A two-wheeled toy robot slides on its front and looks at a black line through optical parts there. This piece gives it something to slide on and keeps stray light from the sensors. X forward, Y left, Z up from the floor; mm.

- It sits between the chassis' top at z 7.0 and the sensor board's underside at z 8.15.
- Chassis openings: 7.0 at (10.4, ±9.8) for the sliding feet; 5.1 at (16.5, 0); 5.8 at (15, ±7), each joined to its foot's opening by a 3.2 slot.
- Emitter at (16.5, 0): 3.0 across, ending at z 3.55.
- Receivers at (15, ±7): 3.0 across, ending at z 3.0, with flanges 3.8 × 1.0 against the board.
- Keep clear: a 3.2 boss at (12.4, −1) and solder joints at x 11.6, y up to ±6.9. Behind them, the gearbox: below z 8.15 it reaches x 7.9 for y up to ±5, and its two motor sleeves come down to z 8.11 at x 6.5, y ±8, and end at y ±8.9.
- Surface: smooth card and paper, low friction.
- Load: 35 N per foot when a child leans on the robot. Ribs of the body take it from above: they stand at y ±11.1, from x 12 forward, 0.1 above the flange.
- 200,000 a year.

Low friction on card points to acetal, taken as 0.2 to 0.3, and black acetal also blocks the light. One injection moulding can then do both jobs.

Two domes 6.8 mm across, with a 2.7 mm radius at the tip, ride over the joints in a track. They are hollow from above, with 1.3 mm left at the tip, so the moulding has no thick lumps.

A flange 1.15 mm thick fills the space between chassis and board and needs no screw of its own. It is cut away round the boss, the solder joints and the motor sleeves. A cut 16.0 mm across the robot would do for the solder joints, but would leave two rear corners that overlap the sleeves by 0.04 mm. The cut is therefore 18.2 mm wide, which clears the sleeves' ends by 0.2 mm.

The tubes end 3.45 mm above the paper. Their bores are 3.1 mm and widen upward for the core. The receivers' flanges drop into seats 4.1 mm across and 1.3 mm deep, which clear them by 0.15 mm all round. A web ties each receiver's tube to its dome.

CAD program (build123d, mm):

```python
"""Skid and sensor shroud. Two domes that the robot's front slides on, and a tube round each optical part."""

from math import acos, atan2, cos, degrees, hypot, radians, sin
from build123d import *

SIDES = (-1, 1)  # right, left
CORE_DRAFT = 0.6
BOSS_D = 3.6
LED_BORE = 3.1
SKID_X, SKID_Y, SKID_D, SKID_TIP_R = 10.4, 9.8, 6.8, 2.7
CHASSIS_Z, CHASSIS_T, SHROUD_T = 5.8, 1.2, 1.15
DECK_Z = CHASSIS_Z + CHASSIS_T
EMITTER, RECEIVERS = (16.5, 0), [(15.0, s * 7.0) for s in SIDES]  # they straddle a line of 10
TUBE_D = 4.9
TUBE_Z = 3.45
SENSOR_SCREW = (12.4, -1.0)
RECEIVER_SEAT, RECEIVER_TUBE_D = (4.1, 1.3), 5.6  # the seat takes a T-1 flange, and the tube widens up to it
SENSOR_BOARD_Z = DECK_Z + SHROUD_T
SENSOR_PADS = [(11.6, y) for y in (-6.9, -4.2, 4.2, 6.9)]


def toward(start, length, angle):
    return start[0] + length * cos(radians(angle)), start[1] + length * sin(radians(angle))


def rod(start, end, d, end_d=None):
    """A round bar from point to point, tapered if it has a second diameter."""
    way = Vector(end) - Vector(start)
    seat = Plane(start, z_dir=way)
    if end_d in (None, d):
        return Solid.make_cylinder(d / 2, way.length, seat)
    return Solid.make_cone(d / 2, end_d / 2, way.length, seat)


def turned(profile, radii=()):
    """A solid of revolution about Z from (r, z) corners; radii rounds corners by their index."""
    with BuildPart() as part:
        with BuildSketch(Plane.XZ) as section:
            Polygon(*profile, align=None)
            for index, radius in radii:
                fillet(section.vertices().sort_by_distance(profile[index])[0], radius)
        revolve(axis=Axis.Z)
    return part.part


def hull(circles):
    """The outline that a band takes round (centre, radius) circles, listed anticlockwise."""
    pairs = list(zip(circles, circles[1:] + circles[:1]))
    ways = [degrees(atan2(b[1] - a[1], b[0] - a[0]) - acos((ra - rb) / hypot(b[0] - a[0], b[1] - a[1]))) for (a, ra), (b, rb) in pairs]
    with BuildSketch() as outline:
        with BuildLine():
            for k, ((a, ra), (b, rb)) in enumerate(pairs):
                wrap = (ways[k] - ways[k - 1]) % 360
                ThreePointArc(*(toward(a, ra, ways[k] - wrap * f) for f in (1, 0.5, 0)))
                Line(toward(a, ra, ways[k]), toward(b, rb, ways[k]))
        make_face()
    return outline.sketch


def skids():
    return [(SKID_X, side * SKID_Y) for side in SIDES]


def tube_cluster(more=0.0):
    """The optical parts' tubes; a web ties each receiver's to its skid."""
    with BuildSketch() as cluster:
        with Locations(EMITTER, *RECEIVERS):
            Circle(TUBE_D / 2 + more)
        for skid, at in zip(skids(), RECEIVERS):
            add(hull([(skid, 1.5 + more), (at, 1.5 + more)]))
    return cluster.sketch


def skid_core():
    return turned([(0, 1.3), (SKID_D / 2 - 1.3, 3.2), (SKID_D / 2 - 1.15, SENSOR_BOARD_Z), (0, SENSOR_BOARD_Z)], [(1, 2.0)])


radius, flank = SKID_D / 2, toward((0, SKID_TIP_R), SKID_TIP_R, -45)
with BuildPart() as dome:
    with BuildSketch(Plane.XZ):
        with BuildLine():
            RadiusArc((0, 0), flank, -SKID_TIP_R)
            RadiusArc(flank, (radius - 0.08, 3.7), -4.6)
            Polyline((radius - 0.08, 3.7), (radius, DECK_Z), (0, DECK_Z), (0, 0))
        make_face()
    revolve(axis=Axis.Z)
with BuildPart() as shroud:
    with BuildSketch(Plane.XY.offset(DECK_Z)):
        right, left = skids()
        add(hull([(right, radius + 0.5), (RECEIVERS[0], TUBE_D / 2 + 0.4), (EMITTER, TUBE_D / 2 + 0.6), (RECEIVERS[1], TUBE_D / 2 + 0.4), (left, radius + 0.5)]))
        with Locations((SENSOR_SCREW[0] + BOSS_D / 2 - 0.1, SENSOR_SCREW[1])):
            RectangleRounded(10, BOSS_D, 1.7, align=(Align.MAX, Align.CENTER), mode=Mode.SUBTRACT)
        with Locations((SENSOR_PADS[-1][0] + 0.9, 0)):  # clears the wires' solder joints and the gearbox, and the ends of its motor sleeves by 0.2
            RectangleRounded(8, 2 * (SENSOR_PADS[-1][1] + 2.2), 0.5, align=(Align.MAX, Align.CENTER), mode=Mode.SUBTRACT)
    extrude(amount=SHROUD_T)
    extrude(Plane.XY.offset(TUBE_Z) * tube_cluster(-0.05), amount=DECK_Z - TUBE_Z, taper=-CORE_DRAFT)
    add([rod((*at, TUBE_Z), (*at, DECK_Z), TUBE_D - 0.2, RECEIVER_TUBE_D) for at in RECEIVERS])
    add([Pos(at) * dome.part for at in skids()])
    add([Pos(at) * skid_core() for at in skids()], mode=Mode.SUBTRACT)
    add([rod((*at, TUBE_Z), (*at, SENSOR_BOARD_Z), LED_BORE, LED_BORE + 0.1) for at in (EMITTER, *RECEIVERS)], mode=Mode.SUBTRACT)
    seat_d, seat_depth = RECEIVER_SEAT
    add([rod((*at, SENSOR_BOARD_Z - seat_depth), (*at, SENSOR_BOARD_Z), seat_d, seat_d + 0.04) for at in RECEIVERS], mode=Mode.SUBTRACT)

result = shroud.part
```
